The spray nozzle of a cleaning drone plugs into a quick coupler by hand. On its steel stem, a long guard tube screws on ahead of a flange, and this part fills the space between them. Distances count forward from the flange's front face.

- Stem: 14 mm across, unthreaded here, passing right through; a groove from 23 to 27 mm narrows it to 11.6 mm.
- Flange: 18 mm across.
- Guard: its rear face, 21 mm across, must stop at 27 mm when screwed tight by hand.
- A gloved hand grips the nozzle here to plug it in and pull it out.
- Stay within the coupler's 40 mm diameter.
- Cold water, detergent and sunlight.
- 120 a year.

The guard needs something solid to tighten against, and the hand needs something thicker than a 14 mm stem. A single ring does both. It is 27 mm long, so that length alone sets where the guard stops.

Outside it is 36 mm across, enough for a glove and still inside the 40 mm limit. Both ends are coned, with no sharp edge for the hand. The front narrows to 24 mm, which still backs the whole of the guard's 21 mm face.

The bore is 14.25 mm: it slides over the stem without tools and stays nearly central.

Loads are only those of hand tightening, so plastic will do. Acetal takes up little water, keeps its length when wet, and turns cleanly from bar. Unprotected, it chalks and cracks in sunlight, so the bar must be a UV-stabilised grade. For 120 plain rings a year a mould has no purpose.

The part in CadQuery (millimetres):

```python
"""Nozzle collar. Z points forward; the flange's front face lies on z = 5."""

import cadquery as cq

RED_D = 36
RED_L = 32
GUARD_THREAD = 14

NOZZLE_FLANGE_T = 5
RED_PROFILE = [(RED_D / 2 - 4, NOZZLE_FLANGE_T), (RED_D / 2, NOZZLE_FLANGE_T + 2), (RED_D / 2, RED_L - 8), (RED_D / 2 - 6, RED_L)]
RED_BORE = GUARD_THREAD + 0.25
profile = [(RED_BORE / 2, NOZZLE_FLANGE_T), *RED_PROFILE, (RED_BORE / 2, RED_L)]

result = (
    cq.Workplane("XZ")
    .polyline(profile)
    .close()
    .revolve(360, (0, 0, 0), (0, 1, 0))
    .edges(cq.selectors.NearestToPointSelector((0, 0, NOZZLE_FLANGE_T + 2)))
    .fillet(1)
    .edges(cq.selectors.NearestToPointSelector((0, 0, RED_L - 8)))
    .fillet(4)
)
```
